Hung under the lid of a dry underwater case, this part holds a 37 mm gearmotor with its front face 53 mm below the lid's underside, which is the datum, and its 12 mm boss on the shaft's axis; the motor's six M3 threads, 3 mm deep, lie every 60 degrees from +x on a 31 mm circle centred 7 mm to +x. Wheels up to 36 mm across and a nut 35 mm over its corners fill the space above the motor, and an M8 x 1 sensor must look at the axis from +y, 16.2 mm down, without its lead touching the case. The lid offers M4 threads at (±10, ±28.5) and dowel holes at (0, ±28.5); side plates fit at x = ±30 with M4 screws at y = ±30.5, 10 and 38 mm down. It bears 2 N m and 30 N of hanging weight, within a mouth of 101 x 92 mm; 20 a year.

Motor and shaft must line up, so one solid block carries everything from lid to motor. I mill it from acetal, which cuts easily and holds threads: a channel 60 x 72 x 53 mm, open at both ends for assembly, until the side plates close them.

- **Channel:** it is 42 mm wide, so a 36 mm wheel turns with 3 mm to spare. The 15 mm walls take the screws of lid and side plates.
- **Floor:** it is 5.5 mm thick, so M3 x 8 screws reach 2.5 mm into the gearbox. A 12.5 mm hole clears the boss.
- **Lid joint:** pockets 20.5 mm deep let M4 x 40 screws reach the lid's threads. Two 3 mm dowels fix the position, which screws in clearance holes would not.
- **Sensor:** its hole has a recess 16 mm wide and 4 mm deep, which sinks the head so that the lead can bend inside the case.
- **Sides:** eight M4 threads, 10.5 mm deep, take the side plates.

The part in FreeCAD (millimetres):

```python
"""Motor mount.

The part's z = 0 is the motor's front face, and the lid's underside lies at z = 53.
LID_UNDER and the heights that end in _Z count up from the case's underside.
"""

from math import cos, radians, sin, tan

import FreeCAD as App
import Part
from FreeCAD import Vector

PITCH = {3: 0.5, 4: 0.7, 5: 0.8, 8: 1, 12: 1, 20: 1.5}  # M8, M12 and M20 have a fine pitch
CLEAR = {3: 3.4, 4: 4.5}
M4_POCKET = 8  # counterbore for a cap screw
HOUSING_H = 217
LID_T = 13
LID_SPIGOT = 4
LID_Z = HOUSING_H - LID_T
LID_UNDER = LID_Z - LID_SPIGOT
GLAND_L = 28
BUSH_T = 1
END_PLAY = 0.2
WHEEL_T = 8
WHEEL_Z = HOUSING_H - GLAND_L - BUSH_T - END_PLAY - WHEEL_T
MOTOR_Z = 147
MOTOR_OFF = 7
MOTOR_RING = 31
MOTOR_HOLES = [(MOTOR_OFF + MOTOR_RING / 2 * cos(radians(a)), MOTOR_RING / 2 * sin(radians(a))) for a in (60, 120, 240, 300)]
CHASSIS_W, CHASSIS_D = 60, 72
MOUNT_H, MOUNT_GAP, MOUNT_FLOOR, MOUNT_BORE = LID_UNDER - MOTOR_Z, 42, 5.5, 12.5
MOUNT_BOLTS = [(x, y) for x in (-10, 10) for y in (-28.5, 28.5)]
MOUNT_DOWELS = [(0, -28.5), (0, 28.5)]
MOUNT_POCKET = 20.5
DOWEL_D = 3
DOWEL_IN = 6
SIDE_SCREW_Y, SIDE_TAP = 30.5, 10.5
MOUNT_SCREW_Z = (162, 190)
SENSOR_M = 8
SENSOR_SEAT = (16, 4)  # its head is sunk, so that the lead can bend inside the case's wall
SENSOR_Z = WHEEL_Z + WHEEL_T / 2


def drill(shape, at, along, d, depth, point=False):
    """A hole with a flat floor, or one that ends in the drill's 118 degree point."""
    at, along = Vector(*at), Vector(*along)
    tool = Part.makeCylinder(d / 2, depth, at, along)
    if point:
        slope = tan(radians(59))
        tool = tool.fuse(Part.makeCone(d / 2, 0, d / 2 / slope, at + along * depth, along))
    return shape.cut(tool)


def core_depth(m, depth):
    return depth + 3 * PITCH[m]


def tap(shape, at, along, m, depth):
    """A blind tapped hole, with its core drilled on past the thread."""
    shape = drill(shape, at, along, m, depth)
    return drill(shape, at, along, m - PITCH[m], core_depth(m, depth), point=True)


def side_taps(heights, foot):
    return [((side * CHASSIS_W / 2, y, z - foot), (-side, 0, 0)) for side in (-1, 1) for y in (-SIDE_SCREW_Y, SIDE_SCREW_Y) for z in heights]


MOUNT_TAPS = side_taps(MOUNT_SCREW_Z, MOTOR_Z)

mount = Part.makeBox(CHASSIS_W, CHASSIS_D, MOUNT_H, Vector(-CHASSIS_W / 2, -CHASSIS_D / 2, 0))
mount = mount.cut(Part.makeBox(CHASSIS_W, MOUNT_GAP, MOUNT_H, Vector(-CHASSIS_W / 2, -MOUNT_GAP / 2, MOUNT_FLOOR)))
mount = drill(mount, (0, 0, 0), (0, 0, 1), MOUNT_BORE, MOUNT_FLOOR)
for x, y in MOTOR_HOLES:
    mount = drill(mount, (x, y, 0), (0, 0, 1), CLEAR[3], MOUNT_FLOOR)
for x, y in MOUNT_BOLTS:
    mount = drill(mount, (x, y, 0), (0, 0, 1), CLEAR[4], MOUNT_H)
    mount = drill(mount, (x, y, 0), (0, 0, 1), M4_POCKET, MOUNT_POCKET)
for x, y in MOUNT_DOWELS:
    mount = drill(mount, (x, y, MOUNT_H), (0, 0, -1), DOWEL_D, DOWEL_IN, point=True)
for d, depth in (SENSOR_SEAT, (SENSOR_M, (CHASSIS_D - MOUNT_GAP) / 2)):
    mount = drill(mount, (0, CHASSIS_D / 2, SENSOR_Z - MOTOR_Z), (0, -1, 0), d, depth)
for at, along in MOUNT_TAPS:
    mount = tap(mount, at, along, 4, SIDE_TAP)

result = mount.removeSplitter()
Part.show(result)
```
